Design the dark front for a sensor pod at the head of a robot's tower. The pod's opening is 124 mm wide and 110 mm high with 8 mm corners, in a 3 mm ABS wall. Seen from its centre, the pod's face is upright below +11 mm, slants outward at 45° up to +30 mm, and is upright again above, 19 mm further out. Behind the slant, centred at +20.5 mm, a depth sensor of 60 by 24 mm looks out and down at 45°; its two 11 mm optics stand 22 mm apart and its front lies 15 mm behind the face. It has its own bracket, and none of its light may scatter back from the front. A small camera, 18 mm in diameter and 24 mm long with a 23 mm front rim, looks straight out 47 mm to the left, seen from the front, and 18 mm below centre, and must be held. Indoor use, 200 a year.

A kinked face with a funnel at 45° and a camera seat would need slides in a mould, and 200 a year don't pay for one. It is laser-sintered in PA12 and dyed black. That darkens it to the eye only: such dyes commonly let the depth sensor's infrared light through to the white nylon, which scatters it back. Dye alone would miss that need, so the front and the funnel, inside, outside and on its end by the sensor, are then painted matt black with a carbon-black pigment. The rim's outside and the camera's hole are masked, so that the glue holds on nylon. Paint still returns a few per cent, so the need for no scattered light isn't wholly met, and the first painted piece must be tried with the sensor.

The face is 2.5 mm thick and follows the pod's kink. A rim about 9 mm deep, 0.3 mm smaller all round than the opening, gives the glue a surface, of which 3 mm meets the pod's wall. A gap of 0.1 mm would be too small for the process: sintering holds about 0.3%, so a rim drawn 123.8 mm wide may come out at 124.2 mm and not enter. This one is drawn 123.4 mm wide and comes out at 123.8 mm at most, and it is bonded with a gap-filling glue.

The depth sensor looks through a funnel that narrows from 62 by 16 mm at the face to a throat 13 mm high, 46 mm wide at the top and 50 mm at the foot, wide enough for both optics. It ends in a straight throat 1.2 mm long, so its wall has no feather edge, and stops 0.8 mm short of the sensor, which can then sit on its own bracket without touching. The camera slides into an 18.2 mm hole in a 22 mm boss, 10 mm deep, and is bonded there. Sintered, the hole may come out 0.3 mm small and refuse the camera, so it is reamed to 18.2 mm before the part is dyed. A dish 4 mm deep is sunk in the lower face.

The part in build123d (millimetres):

```python
"""Bezel A, in the robot's axes: it looks toward -x, z is up, and the centre of the pod's opening is at y 221, z 1934. Its lower face lies at x -169."""

from build123d import *

BOND = 0.1  # glue line
TOWER_X = -20
TOWER_Y0 = 128
POD = dict(y=221, z=1934, w=134, h=120, r=13)
POD_FRONT = {1: ((167, 2010), (167, 1929), (143, 1860)), -1: ((168, 2010), (168, 1964), (149, 1945), (149, 1860))}  # reach from the tower's middle, z
OVAL = dict(w=62, h=80, r=22, z=1835)
POD_RIM = 5
RIM_GAP = 0.3  # all round the rim in its opening; sintering may add 0.4 to its width
FUNNEL = 13  # painted with carbon black, as is the front: dye alone lets infrared light through
FUNNEL_LAND = 1.2  # a straight throat behind each funnel, so that its wall ends blunt
EYE_D = 18


def side_plane(y):
    """Sketch x, z as seen from -y."""
    return Plane((0, y, 0), x_dir=(1, 0, 0), z_dir=(0, -1, 0))


def pod_outline(end, reach, inset):
    with BuildSketch(Plane((TOWER_X + end * reach, POD["y"], POD["z"]), x_dir=(0, end, 0), z_dir=(end, 0, 0))) as s:
        RectangleRounded(POD["w"] - 2 * inset, POD["h"] - 2 * inset, POD["r"] - inset)
    return s.sketch


def before_pod(end, inset=0):
    """All that lies in front of a pod's kinked face."""
    front = POD_FRONT[end]
    with BuildPart() as p:
        with BuildSketch(side_plane(0)) as s:
            with BuildLine():
                Polyline([(TOWER_X + end * u, z) for u, z in (*front, (220, front[-1][1]), (220, front[0][1]))], close=True)
            make_face()
            fillet([v for v in s.vertices() if front[-1][1] < v.Y < front[0][1]], 8)
            if inset:
                offset(amount=inset)
        extrude(amount=350, dir=(0, 1, 0))
    return p.part


def lift(z):
    return Pos(0, 0, z)


def on_pod(end, z, y=POD["y"]):
    """A place on a bezel's face; its z looks out, its y up."""
    (u0, z0), (u1, z1) = next((a, b) for a, b in zip(POD_FRONT[end], POD_FRONT[end][1:]) if b[1] <= z)
    return Plane((TOWER_X + end * (u0 + (u1 - u0) * (z - z0) / (z1 - z0)), y, z), x_dir=(0, end, 0), z_dir=(end * (z0 - z1), 0, u1 - u0)).location


HEAD_WINDOWS = {-1: [(1954.5, 62, 62, 16)], 1: [(1960, 66, 88, 44), (1903, 46, 68, 32)]}  # z, width at top and foot, height
AISLE_EYE = side_plane(TOWER_Y0 - 7).location * Pos(TOWER_X, OVAL["z"] - 10) * Rot(40, 0, 0)
EYES = [on_pod(-1, 1916, 268), on_pod(1, 1895, 268), AISLE_EYE]
HANGING = (Align.CENTER, Align.CENTER, Align.MAX)


def drill(places, d, depth):
    with Locations(*places):
        Cylinder(d / 2, depth, align=HANGING, mode=Mode.SUBTRACT)


def funnel(place, top, foot, h, depth, grow, land=0):
    with BuildPart() as p:
        for z, (a, b, c) in ((0, (top, foot, h)), (-depth, (min(top - 6, 46), min(foot - 6, 50), min(h - 3, 18)) if depth > 6 else (top - 12, foot - 12, h - 12))):
            with BuildSketch(Plane(place * lift(z))) as s:
                a, b, c = (v / 2 + grow for v in (a, b, c))
                Polygon((-b, -c), (b, -c), (a, c), (-a, c), align=None)
                fillet(s.vertices(), 2 + grow)
        loft()
        throat, *_, front = p.faces().sort_by(Plane(place).location.z_axis)
        extrude(front, 2)
        if land:
            extrude(throat, land)
    return p.part


end = -1

hollows = [(on_pod(end, z), *size, FUNNEL) for z, *size in HEAD_WINDOWS[end]]
dish = [(on_pod(end, 1915, POD["y"] - 10), 76, 76, 48)] * (end < 0)
eye = EYES[end > 0]
with BuildPart() as room:
    extrude(pod_outline(end, 120, POD_RIM + 2.3), 60)
    add(before_pod(end, 2.5), mode=Mode.SUBTRACT)
with BuildPart() as p:
    extrude(pod_outline(end, 120, POD_RIM + RIM_GAP), 60)
    add(Pos(-end * 9, 0) * before_pod(end), mode=Mode.INTERSECT)
    add(room.part, mode=Mode.SUBTRACT)
    add([funnel(*h, 2.5, FUNNEL_LAND) for h in hollows] + [funnel(*h, 6, 2.5) for h in dish])
    with Locations(eye):
        Cylinder(EYE_D / 2 + 2, 10, align=HANGING)
    add([before_pod(end)] + [funnel(*h, 0, FUNNEL_LAND) for h in hollows] + [funnel(*h, 4, 0) for h in dish], mode=Mode.SUBTRACT)
    drill([eye], EYE_D + 2 * BOND, 12)  # reamed to this size

result = p.part
```
